A laser scanner looks out of a slot round the front of a robot's base. This part is the slot's floor, its top 281 mm above the ground.

With x from the centre line and y from the robot's middle, front negative: the shell's side panels have their inner faces at x = ±178.5, and the front wall's inner face is at y = -253.5. The corners between them have an inside radius of 13.5. The slot's back wall stands on this part. It runs from (±178.5, -30) forward to (±60, -142) and straight across between those points; behind it the space must stay open for leads.

The scanner is 72 mm in diameter at (0, -195) and stands on a separate bracket whose top is at 278. The shell is lowered over it. All other neighbours are 1.5 mm sheet of the same weldment. No load but a hand wiping it. 300 a year.

The bracket's top lies only 3 mm below this floor's surface, so there is no room for folds or ribs in the middle. A flat sheet of 1.5 mm DC01 leaves 1.5 mm of air above the bracket. It needs no stiffening, as it is welded along the front, both sides and the back wall.

The blank is 357 mm wide, with 13.5 mm front corners that follow the shell. Behind the slot's wall I cut it away along the same blunt V, but 8 mm further back. That strip gives the wall something to stand on and the welder an edge to reach, and leaves the rest open for leads.

The scanner's hole is 76 mm, 2 mm clear all round, so the shell can come down over it without touching. Laser cutting gives the whole shape. The sheet is powder-coated with the finished shell.

The part in CadQuery (millimetres):

```python
"""Slot deck."""

import math
import cadquery as cq

HALF_W, HALF_L = 180, 255
SLOT_FLOOR = 281
SLOT_END = -30
PROW_HALF, PROW_ANGLE, PROW_LAP = 60, 43, 8  # the slot's back wall runs in toward the lidar, and ends in a flat behind it
PROW_Y = SLOT_END - (HALF_W - PROW_HALF) * math.tan(math.radians(PROW_ANGLE))
CORNER = 15  # upright corners of the shell
THIN = 1.5
LIDAR_D = 72
LIDAR_Y = -195

PROW = [(HALF_W - THIN, SLOT_END), (PROW_HALF, PROW_Y), (-PROW_HALF, PROW_Y), (THIN - HALF_W, SLOT_END)]


def behind_prow():
    """What the deck leaves open behind the slot's wall."""
    return [(x, y + PROW_LAP) for x, y in PROW]


def make_slot_deck():
    front, back = THIN - HALF_L, SLOT_END + THIN
    return (
        cq.Workplane("XY", origin=(0, 0, SLOT_FLOOR - THIN))
        .moveTo(0, (front + back) / 2)
        .rect(2 * (HALF_W - THIN), back - front)
        .extrude(THIN)
        .edges("|Z and <Y")
        .fillet(CORNER - THIN)
        .polyline(behind_prow())
        .close()
        .cutBlind(THIN)
        .moveTo(0, LIDAR_Y)
        .circle((LIDAR_D + 4) / 2)
        .cutBlind(THIN)
    )


result = make_slot_deck()
```
